The tubular body of a servo motor centres the stator and two end castings, carries 11.1 Nm of reaction and sheds about 125 W into 40 °C air; it is 165.1 mm between end faces, inside a 100 mm square, and 5,000 are needed a year. In mm from the front face and axis (x across, y up), the front casting's 78.93 spigot enters 6, with M4 screws at (23, 40.5) and its quarter turns and a 3 dowel at (17, -41.2); the rear casting's 80.43 spigot enters 7 and its slimmer nose 16.5, with M4 at (±23.5, ±38.5) and a 3 dowel at (40, -23), and both spigots carry O-rings. The steel stator, 80.1 across, lies from 22.1 to 98.75, must stay tight at 115 °C and is keyed from below at 60.4 by an M5 dog-point screw, while M6 mounting bolts with 12 washers need access at 45° on a 100 circle.

One section over the full length, with room for four bolts, calls for an extrusion. I use 6063-T6, which conducts heat well, saw it 1 mm over length and face both ends square to 165.1 mm, as the castings seat on them. Each corner has a recess of 7 mm radius, which clears the 12 mm washers.

All bores are cut in one chucking, so both castings and the stator share an axis. They step from 79 mm in front to 80 at the stator and 80.5 behind. The stator enters from the rear and stops on the 0.5 mm shoulder. I bore its seat to M7, 79.97 to 80.00 mm, so that a stator of 80.1 mm has at least 0.1 mm of interference. This loses 11 x 10⁻⁶ x 95 x 80 = 0.08 mm at 115 °C, and the last 0.02 mm keeps it tight; an H7 seat, up to 80.03 mm, could let it go. Each spigot has 0.07 mm of clearance.

The wall is thinnest at the recesses, 2.5 mm beside the rear bore. The M4 threads stand in the thicker metal next to them, 12 mm deep. Two shallow grooves run along each side.

The part in CadQuery (millimetres):

```python
"""Housing."""

import math
import cadquery as cq

FRAME = 89.4
HALF = FRAME / 2
LEAD_IN = 0.5
DOWEL_D = 3
DOWEL_IN = 5
DOWEL_DRILL = 2.8
DOWEL_REAMED = DOWEL_IN + 0.5
FLANGE_T = 9.9
FRONT_SCREW = (23, 40.5)
FRONT_DOWEL = (17, -41.2)
REAR_AT = 175
HOUSING_L = REAR_AT - FLANGE_T
RAIL, RECESS_R, RAIL_R = 28.2, 7, 0.8
GROOVE_FROM, GROOVE_FOOT, GROOVE_TO, GROOVE_DEPTH = 10, 17.8, 19, 2.6
FRONT_BORE = 79
STATOR_SEAT = 80
REAR_BORE = 80.5
HOUSING_THREAD_L = 12
SHEET_T, PACKS, PACK_SHEETS = 0.35, 3, 73
SHEETS = PACKS * PACK_SHEETS
STACK_L = SHEETS * SHEET_T
STACK_AT = 32
STACK_END = STACK_AT + STACK_L
LOCK_D = 5
LOCK_L = 6
LOCK_AT = STACK_AT + STACK_L / 2
REAR_SCREW, REAR_DOWEL = (23.5, 38.5), (40, -23)


def polar(r, angle):
    return r * math.cos(math.radians(angle)), r * math.sin(math.radians(angle))


def turned_by(point, angle):
    c, s = polar(1, angle)
    return point[0] * c - point[1] * s, point[0] * s + point[1] * c


def lean(depth, angle):
    return depth * math.tan(math.radians(angle))


def square_of(x, y):
    return [(x, y), (-x, y), (-x, -y), (x, -y)]


FRONT_SCREWS = [turned_by(FRONT_SCREW, 90 * k) for k in range(4)]
REAR_SCREWS = square_of(*REAR_SCREW)


def round_piece(points):
    """A round piece about z, from points of radius and z."""
    return cq.Workplane("XZ").polyline(points).close().revolve(360, (0, 0), (0, 1))


def mirrored(points):
    """A symmetric outline from its +x half."""
    return [*points, *((-x, y) for x, y in points[::-1] if x)]


def drill_depth(d, thread_l):
    """How deep a blind thread's core hole goes at full diameter."""
    return thread_l + 2 * PITCH[d]


PITCH = {3: 0.5, 4: 0.7, 5: 0.8, 6: 1}


def tapped_hole(d, thread_l):
    """A blind thread from z = 0 down, with its core hole and the drill's point."""
    core, depth = (d - PITCH[d]) / 2, drill_depth(d, thread_l)
    return round_piece([(0, 0), (d / 2, 0), (d / 2, -thread_l), (core, -thread_l), (core, -depth),
                        (0, -depth - lean(core, 20))])


def dowel_hole():
    """Reamed from z = 0 down, with the drilled hole beyond it."""
    core, depth = DOWEL_DRILL / 2, DOWEL_REAMED + 0.6
    return round_piece([(0, 0), (DOWEL_D / 2, 0), (DOWEL_D / 2, -DOWEL_REAMED), (core, -DOWEL_REAMED), (core, -depth),
                        (0, -depth - lean(core, 20))])


SEAT_FROM, SEAT_TO = STACK_AT - FLANGE_T, STACK_END - FLANGE_T + 1
HOUSING_BORE_CONTOUR = [
    (REAR_BORE / 2 + LEAD_IN, HOUSING_L), (REAR_BORE / 2, HOUSING_L - 2 * LEAD_IN), (REAR_BORE / 2, SEAT_TO + 1),
    (STATOR_SEAT / 2, SEAT_TO),
    (STATOR_SEAT / 2, SEAT_FROM), (FRONT_BORE / 2, SEAT_FROM), (FRONT_BORE / 2, LEAD_IN), (FRONT_BORE / 2 + LEAD_IN, 0)]


def housing_body():
    """Flat top and bottom, a recess for the mounting bolt at each corner, and two grooves in each side."""
    # x, y and radius of each corner
    quarter = [(HALF, GROOVE_FROM, 2), (HALF - GROOVE_DEPTH, GROOVE_FOOT, 1), (HALF, GROOVE_TO, RAIL_R), (HALF, RAIL, RAIL_R),
               (RAIL, RAIL, RECESS_R), (RAIL, HALF, RAIL_R)]
    side = [*((x, -y) for x, y, _ in quarter[::-1]), *((x, y) for x, y, _ in quarter)]
    body = cq.Workplane("XY").polyline(mirrored(side)).close().extrude(HOUSING_L)
    for x, y, radius in quarter:
        body = (
            body.edges("|Z")
            .filter(lambda e: math.dist((abs(e.Center().x), abs(e.Center().y)), (x, y)) < 1e-3)
            .fillet(radius)
        )
    return body


housing = housing_body().cut(round_piece([(0, HOUSING_L), *HOUSING_BORE_CONTOUR, (0, 0)]))

thread = tapped_hole(4, HOUSING_THREAD_L)
for x, y in FRONT_SCREWS:
    housing = housing.cut(thread.mirror("XY").translate((x, y, 0)))
for x, y in REAR_SCREWS:
    housing = housing.cut(thread.translate((x, y, HOUSING_L)))

dowel = dowel_hole()
housing = housing.cut(dowel.mirror("XY").translate((*FRONT_DOWEL, 0)))
housing = housing.cut(dowel.translate((*REAR_DOWEL, HOUSING_L)))

lock = cq.Workplane("XZ", origin=(0, -HALF, LOCK_AT - FLANGE_T)).circle(LOCK_D / 2).extrude(-LOCK_L)
housing = housing.cut(lock)

result = housing
```
